- Plain bearing in the gimbal that carries a seabed crawler on its cable.
- Turns on a stainless pin of 59.5 diameter, ±25° at most, slowly and under load.
- Sits in an eye bored to 70 H7. The eye is plate of 50, with both faces as rolled.
- The eye hangs in a fork 56 wide; the eye's rough faces must not rub on it.
- Radial load: 85 kN in a calm lift, up to 255 kN in waves when the cable leans.
- Sea water; nobody greases it.
- Each vehicle has four such joints, and one vehicle is built a year.

A slow swing under high load in unlubricated sea water suits phosphor bronze on a stainless pin. At four a year each bush is simply turned from cast hollow bar.

The plate's thickness varies as it leaves the mill, so it can't set the side play. The bush does: it is 54 long, stands 2 out of each face, and leaves 2 in the fork. Only turned bronze then touches the fork, as long as the bush stays in its place. In waves, a cable that leans fore or aft also thrusts along the roll pins with up to 88 kN, and the side play can put all of it on one bush. The press fit doesn't hold that. It grips with about 20 MPa, which at a friction of 0.15 holds 0.15 x 20 x π x 70 x 50 = 33 kN, and the pin's load adds 0.15 x 255 = 38 kN at most. A plain bush is thus at least 17 kN short: it creeps in the eye, whose rough face then rubs on the fork. So this one has a flange of 90 diameter and 2 thick at one end, within its length of 54. Each bush is pressed in from the outer side of its eye, so that the flange at one roll pin takes the thrust fore, and that at the other the thrust aft. The flange bears on the eye with at most 88,000 / (π/4 x (90² - 70²)) = 35 MPa.

On the pin it bears with 255,000 / (60 x 54) = 79 MPa at worst, and a third of that in a calm lift.

Beside the flange the outside is 70.09, a press fit in the eye. Pressing closes the 60 bore by about as much, so roughly 0.4 remains round the pin: loose enough to push the pin in on deck and to let water through. Chamfers of 1 lead the bush into the eye and the pin into the bush, and break the flange's edge toward the fork.

CAD program (build123d, mm):

```python
"""Lift bush."""

from build123d import *

PRESS = 0.09  # interference of the bush in its eye; the bore is not enlarged for it
LIFT_PIN = 60
LIFT_EYE_T = 50
LIFT_BUSH_D = 70
LIFT_BUSH_FLANGE = 90  # on the eye's outer side, where it takes the thrust along the roll pins
LIFT_BUSH_PROUD = 2  # on both sides of its eye, which is plate as rolled: the turned bush sets the play in the fork


def section(*corners):
    """Half the section of a round piece, from corners (diameter, z) or (diameter, z, chamfer)."""
    points, out = [Vector(corner[0] / 2, 0, corner[1]) for corner in corners], []
    for k, (point, corner) in enumerate(zip(points, corners)):
        near = (points[k - 1], points[(k + 1) % len(points)])
        out += [point + (other - point).normalized() * corner[2] for other in near] if len(corner) > 2 else [point]
    return Face(Wire.make_polygon(out))


length = LIFT_EYE_T + 2 * LIFT_BUSH_PROUD
seat = length - LIFT_BUSH_PROUD  # where the flange lies on the eye
with BuildPart() as part:
    revolve(section((LIFT_PIN, 0, 1), (LIFT_BUSH_D + PRESS, 0, 1), (LIFT_BUSH_D + PRESS, seat), (LIFT_BUSH_FLANGE, seat),
                    (LIFT_BUSH_FLANGE, length, 1), (LIFT_PIN, length, 1)), Axis.Z)

result = part.part
```
